In one arm of a robot's wrist fork, a bevel wheel turns this small shaft, which drives a spur idler in grease with up to 22.5 N m at 200 rpm. Counted outward from the wrist's middle plane, ball bearings (10 × 22 × 6 mm) lie at 1 to 7 and 58 to 64 mm; the bevel wheel, with a 12 mm bore and a 4 × 4 × 10 mm key, fills 31 to 44.5 mm and is set by a 0.3 mm shim on its outer side; the idler (module 1.25, 68 teeth, 20°) fills 46 to 57 mm, 53.125 mm away. Each robot has two such trains, so 400 are needed a year.

The idler's distance leaves 17 teeth, with a root of 18.1 mm. They are cut in one piece with the shaft, because a keyed pinion on a 12 mm seat would have hardly any metal over its keyway.

Turned 16MnCr5 is hobbed, case-hardened and ground. The flanks need the hardness: 22.5 N m at 10.6 mm radius is 2.1 kN on 11 mm of width.

A 17 mm collar stands between teeth and wheel seat. It stops the shim, and so sets the bevel wheel's mesh. It is smaller than the tooth root, so the hob runs out over it.

The seat is 12.03 mm, a press fit. Beside the keyseat a 9.5 mm circle remains, with 16 × 22,500 / (π × 9.5³) = 134 MPa in torsion. Ground 10 mm journals at both ends take the bearings.

The part in CadQuery (millimetres):

```python
"""Cross pinion."""

import math
import cadquery as cq

SEAT = 0.01
PRESS = 0.03
TIGHT = -0.02  # in a housing or shaft: small bearing seat N7, keyseat P9
KEYS = {12: (4, 4, 2.5), 14: (5, 5, 3), 24: (8, 7, 4), 32: (10, 8, 5)}  # DIN 6885 by shaft: width, height, depth in the shaft
BALLS = {"6900": (10, 22, 6, 10), "6001": (12, 28, 8, 22), "6002": (15, 32, 9, 30), "61807": (35, 47, 7, 30), "61808": (40, 52, 7, 33), "61830": (150, 190, 20, 1150)}
JOURNAL = BALLS["6900"][2]
FORK_STAGE = (1.25, 17, 68, 0.03)


def tip(module, count):
    return module * (count + 2)


def polar(radius, angle):
    return radius * math.cos(math.radians(angle)), radius * math.sin(math.radians(angle))


SHAFT_OFFSET = 21
WRIST_HALF = 58
RIB_HALF = 7
FORK_TEETH, BEVEL_KEY = (46, 57), 38
BEVEL_WHEEL_BACK = 23.5
MITRE_SHIM = 0.3


def flank(module, count, play, radius):
    """Half the angle that a 20 degree involute tooth takes at a radius. Each gear gives half the play."""
    pressure = math.radians(20)
    roll = math.acos(min(1, module * count / 2 * math.cos(pressure) / radius))
    return math.degrees((math.pi / 2 - play / 2 / module) / count + math.tan(pressure) - pressure - math.tan(roll) + roll)


def tooth_gaps(module, count, play, start, end):
    """The gaps of a spur pinion, which has a tooth on +x."""
    root, top = module * (count / 2 - 1.25), module * (count / 2 + 1.05)
    low = module * count / 2 * math.cos(math.radians(20))
    flare = math.degrees(0.2 * module / root)  # the hob leaves a pinion's teeth wider at the root
    spans = 6  # each arc of a flank takes two
    radii = [low + (top - low) * (k / spans) ** 2 for k in range(spans + 1)]
    foot = root + 0.3 * module

    gaps = cq.Workplane("XY", origin=(0, 0, start)).circle(top + 0.2)
    for k in range(count):
        def point(r, way):
            half = flank(module, count, play, r) + (flare if r == root else 0)
            return polar(r, 360 * k / count + way * half)

        gaps = gaps.lineTo(*point(root, -1)) if k else gaps.moveTo(*point(root, -1))
        gaps = gaps.lineTo(*point(foot, -1)).lineTo(*point(low, -1))
        for i in range(0, spans, 2):
            gaps = gaps.threePointArc(point(radii[i + 1], -1), point(radii[i + 2], -1))
        gaps = gaps.lineTo(*point(top, 1))
        for i in range(spans, 0, -2):
            gaps = gaps.threePointArc(point(radii[i - 1], 1), point(radii[i - 2], 1))
        gaps = gaps.lineTo(*point(foot, 1)).lineTo(*point(root, 1))
    return gaps.close().extrude(end - start)


# A spur gear in one arm of the fork; its outer journal runs in the cover.
edge = 0.3  # lead-in chamfers
journal = (10 + SEAT) / 2
seat = (12 + PRESS) / 2
collar = 17 / 2
gear = tip(*FORK_STAGE[:2]) / 2
start, finish = RIB_HALF - JOURNAL, WRIST_HALF + JOURNAL
shoulder = SHAFT_OFFSET + BEVEL_WHEEL_BACK + MITRE_SHIM

shaft = (
    cq.Workplane("XZ")
    .polyline([
        (0, start),
        (journal - edge, start),
        (journal, start + edge),
        (journal, RIB_HALF),
        (seat - edge, RIB_HALF),
        (seat, RIB_HALF + edge),
        (seat, shoulder),
        (collar - edge, shoulder),
        (collar, shoulder + edge),
        (collar, FORK_TEETH[0]),
        (gear - edge, FORK_TEETH[0]),
        (gear, FORK_TEETH[0] + edge),
        (gear, FORK_TEETH[1] - edge),
        (gear - edge, FORK_TEETH[1]),
        (6, FORK_TEETH[1]),
        (6, WRIST_HALF - edge),
        (6 - edge, WRIST_HALF),
        (journal, WRIST_HALF),
        (journal, finish - edge),
        (journal - edge, finish),
        (0, finish),
    ])
    .close()
    .revolve(360, (0, 0), (0, 1))
)

width, height, depth = KEYS[12]
key = (
    cq.Workplane("YZ", origin=(12 / 2 - depth, 0, BEVEL_KEY))
    .slot2D(10 + TIGHT, width + TIGHT, 90)
    .extrude(height)
)

module, count, _, play = FORK_STAGE
result = shaft.cut(key).cut(tooth_gaps(module, count, play, *FORK_TEETH), clean=False)
```
